This is the middle of a micro RC servo's body, clamped between a moulded base and a moulded gear cover. Heights are from its underside; x runs from its middle toward the motor; mm.

- Passes a 23.3 x 12.7 cut-out. The cover's rim seats at height 13.8.
- Motor, x 5.85: 10 round, flats 8 apart, corners rounded to 1.6, 12 long, face at 12.8, boss 3.98 x 0.5. It makes 7.2 W stalled.
- Potentiometer, x -5.4: 9.8 round, flats 4.4 (outward) and 3.8 from its axis, corners rounded to 1.6, face at 11.9.
- Bush above it: shank 2.52 x 1.2, flange 3.2 seated at 13.3, 42 N sideways.
- Gear pin, x 0.6: 1.2 m6, foot at 11.5, 23 N.
- On the pin, an 8.4 wheel from 13.45 up. On the motor, a 3.2 pinion.
- Cover's inside: 21.2 x 10.7, corners cut along x + y = 12.8 and rounded to 1.0.
- Base's corner lips: 0.4 high, outer faces 9.14 from the centre.
- Screws 1.2 at (±9.9, ±4.65).
- 30,000 a year; no reamers under 2.

The case must hold three gear axes true to each other and draw heat from a stalled motor. That calls for metal, so it is milled from 6061-T6 and anodised.

From below, one open room runs to height 8. Only above that do close pockets grip the motor and the potentiometer, with 0.05 mm a side. The potentiometer's pocket copies its unequal flats, so it goes in one way. Corner radii of 1.6 mm admit a 3 mm cutter.

The deck is 0.5 mm over the motor, as deep as its boss, and 1.4 mm round the bush for its press fit. The pin sits in the solid web between the pockets, in a blind hole 1.8 mm deep. We have no reamer that small, so a punch sizes it.

On top, a 0.5 mm spigot locates the cover with 0.02 mm a side. A well sunk into it takes the wheel, with 0.3 mm round its tips. The room's corners are bevelled to leave metal round the 1.4 mm screw holes, and the base's lips locate on those bevels.

CAD program (FreeCAD, mm):

```python
"""Middle case."""

import math
import FreeCAD as App
import Part
from FreeCAD import Vector

LENGTH, WIDTH = 22.8, 12.3
PILOT_PLAY, COVER_PLAY = 0.05, 0.02  # a side; the cover carries the output's upper bearing
OUTPUT_X = -5.4
SCREW_X, SCREW_Y = 9.9, 4.65
MODULE = 0.3
PINION_TEETH = 8
WHEEL_TEETH = {1: 27, 2: 32, 3: 32, 4: 32}  # from the motor on; 4 is the output gear
CENTRES = {n: MODULE * (PINION_TEETH + teeth) / 2 for n, teeth in WHEEL_TEETH.items()}
PIN_X = OUTPUT_X + CENTRES[4]
MOTOR_X = PIN_X + CENTRES[1]
PIN_D = 1.2
CASE_L, CASE_W, CASE_H, CASE_BEVEL = 22.4, 12.0, 13.8, 0.3
CASE_WALL, CASE_DIAGONAL, POCKET_R = 0.9, 13.0, 1.6
SPIGOT_H, DECK_SINK = 0.5, 0.5
DECK_T, POT_DECK_T = 0.5, 1.4  # over the motor, and round the bush over the potentiometer
CASE_ROOM_H = 8.0  # the pockets of motor and potentiometer begin here
WELL_R, WELL_END_R = 4.5, 2.4  # the well of the first wheel
CASE_SCREW_HOLE, CASE_LEAD_IN, LIP_LEAD_IN = 1.4, 0.2, 0.15
PIN_MOUTH_D, PIN_HOLE_DEPTH = 1.5, 1.8  # the hole is sized to H7, which gives the m6 pin from 0.008 play to 0.008 press; the cover shuts it in
BUSH_HOLE_D, BUSH_MOUTH_D = 2.5, 2.7
DECK_TOP = CASE_H - DECK_SINK
DECK_UNDER, POT_DECK_UNDER = DECK_TOP - DECK_T, DECK_TOP - POT_DECK_T
COVER_WALL = 0.8
COVER_DIAGONAL = 12.8
COVER_ROOM_R = 1.0
MOTOR_D = 10
MOTOR_FLATS = 8
MOTOR_CORNER_R = 1.6
MOTOR_BOSS_D = 4
POT_D = 9.8
POT_FLAT = 4.4
POT_KEY_FLAT = 3.8
SCREW_PLACES = [(sx * SCREW_X, sy * SCREW_Y) for sx in (1, -1) for sy in (1, -1)]


def octagon(length, width, diagonal, radius=0.0, grow=0.0):
    """A rectangle whose corners are cut off along x + y = diagonal, clear of the case screws; grow offsets it outward."""
    x, y = length / 2 + grow, width / 2 + grow
    c = (length + width) / 2 - diagonal + grow * (2 - math.sqrt(2))
    points = [Vector(px, py, 0) for px, py in (
        (x, -y + c), (x, y - c), (x - c, y), (-x + c, y),
        (-x, y - c), (-x, -y + c), (-x + c, -y), (x - c, -y))]
    r = radius + grow
    if not radius or r <= 0:
        return Part.Face(Part.makePolygon(points + [points[0]]))

    # Every corner turns by 45 degrees
    setback = r * math.tan(math.pi / 8)
    sagitta = r * (1 / math.cos(math.pi / 8) - 1)
    arcs = []
    for i, p in enumerate(points):
        back = (points[i - 1] - p).normalize()
        ahead = (points[(i + 1) % 8] - p).normalize()
        inward = (back + ahead).normalize()
        arcs.append((p + back * setback, p + inward * sagitta, p + ahead * setback))
    edges = []
    for i, arc in enumerate(arcs):
        edges.append(Part.Arc(*arc).toShape())
        edges.append(Part.LineSegment(arc[2], arcs[(i + 1) % 8][0]).toShape())
    return Part.Face(Part.Wire(edges))


def flatted_round(diameter, left, right, radius):
    """A circle cut off at x = -left and x = right, its corners rounded."""
    r = diameter / 2

    def corner(x, side):
        """Points of a corner's arc, from the flat to the circle."""
        cx = x - math.copysign(radius, x)
        centre = Vector(cx, side * math.sqrt((r - radius) ** 2 - cx ** 2), 0)
        on_flat = Vector(x, centre.y, 0)
        on_round = centre * (r / (r - radius))
        middle = centre + (on_flat + on_round - centre * 2).normalize() * radius
        return on_flat, middle, on_round

    a, b = corner(right, 1), corner(-left, 1)
    c, d = corner(-left, -1), corner(right, -1)
    curves = [
        Part.Arc(a[0], a[1], a[2]),
        Part.Arc(a[2], Vector(0, r, 0), b[2]),
        Part.Arc(b[2], b[1], b[0]),
        Part.LineSegment(b[0], c[0]),
        Part.Arc(c[0], c[1], c[2]),
        Part.Arc(c[2], Vector(0, -r, 0), d[2]),
        Part.Arc(d[2], d[1], d[0]),
        Part.LineSegment(d[0], a[0]),
    ]
    return Part.Face(Part.Wire([curve.toShape() for curve in curves]))


def cover_room_outline(grow=0.0):
    return octagon(LENGTH - 2 * COVER_WALL, WIDTH - 2 * COVER_WALL, COVER_DIAGONAL, COVER_ROOM_R, grow)


def case_outline():
    return octagon(CASE_L, CASE_W, (CASE_L + CASE_W) / 2 - CASE_BEVEL)


def case_room_outline():
    return octagon(CASE_L - 2 * CASE_WALL, CASE_W - 2 * CASE_WALL, CASE_DIAGONAL, POCKET_R)


def motor_outline(play=0.0):
    return flatted_round(MOTOR_D + 2 * play, MOTOR_FLATS / 2 + play, MOTOR_FLATS / 2 + play, MOTOR_CORNER_R + play)


def pot_outline(play=0.0):
    return flatted_round(POT_D + 2 * play, POT_FLAT + play, POT_KEY_FLAT + play, POCKET_R + play)


def well(height):
    """The sunken part of the deck: room for the first wheel, the motor pinion and the output's bush."""
    r = WELL_END_R
    a, b = Vector(OUTPUT_X, -r, 0), Vector(MOTOR_X, -r, 0)
    c, d = Vector(MOTOR_X, r, 0), Vector(OUTPUT_X, r, 0)
    slot = Part.Face(Part.Wire([
        Part.LineSegment(a, b).toShape(),
        Part.Arc(b, Vector(MOTOR_X + r, 0, 0), c).toShape(),
        Part.LineSegment(c, d).toShape(),
        Part.Arc(d, Vector(OUTPUT_X - r, 0, 0), a).toShape(),
    ])).extrude(Vector(0, 0, height))
    return slot.fuse(Part.makeCylinder(WELL_R, height, Vector(PIN_X, 0, 0))).removeSplitter()


def countersunk_hole(x, diameter, mouth, depth):
    """A hole down from the deck with a 90 degree countersink."""
    sink = (mouth - diameter) / 2
    hole = Part.makeCylinder(diameter / 2, depth, Vector(x, 0, DECK_TOP - depth))
    cone = Part.makeCone(diameter / 2, mouth / 2, sink, Vector(x, 0, DECK_TOP - sink))
    return hole.fuse(cone).removeSplitter()


case = case_outline().extrude(Vector(0, 0, CASE_H))

# Spigot that pilots the cover, and the well in the deck
spigot = cover_room_outline(-COVER_PLAY).extrude(Vector(0, 0, SPIGOT_H))
spigot = spigot.makeChamfer(CASE_LEAD_IN, [e for e in spigot.Edges if e.CenterOfMass.z > SPIGOT_H - 1e-3])
case = case.fuse(spigot.translated(Vector(0, 0, CASE_H))).removeSplitter()
case = case.cut(well(DECK_SINK + SPIGOT_H).translated(Vector(0, 0, DECK_TOP)))

# From below: the open room, then pockets for motor and potentiometer
case = case.cut(case_room_outline().extrude(Vector(0, 0, CASE_ROOM_H)))
rim = min(case.Faces, key=lambda f: f.CenterOfMass.z)
lip = [w for w in rim.Wires if not w.isSame(rim.OuterWire)][0]
case = case.makeChamfer(LIP_LEAD_IN, lip.Edges)
motor_pocket = motor_outline(PILOT_PLAY).extrude(Vector(0, 0, DECK_UNDER))
case = case.cut(motor_pocket.translated(Vector(MOTOR_X, 0, 0)))
pot_pocket = pot_outline(PILOT_PLAY).extrude(Vector(0, 0, POT_DECK_UNDER))
case = case.cut(pot_pocket.translated(Vector(OUTPUT_X, 0, 0)))

# Reamed bores for the motor's boss and the output's bush, the gear pin's seat, the screw holes
case = case.cut(Part.makeCylinder(MOTOR_BOSS_D / 2, DECK_T, Vector(MOTOR_X, 0, DECK_UNDER)))
case = case.cut(countersunk_hole(OUTPUT_X, BUSH_HOLE_D, BUSH_MOUTH_D, POT_DECK_T))
case = case.cut(countersunk_hole(PIN_X, PIN_D, PIN_MOUTH_D, PIN_HOLE_DEPTH))
for x, y in SCREW_PLACES:
    case = case.cut(Part.makeCylinder(CASE_SCREW_HOLE / 2, CASE_H, Vector(x, y, 0)))

result = case
Part.show(result)
```
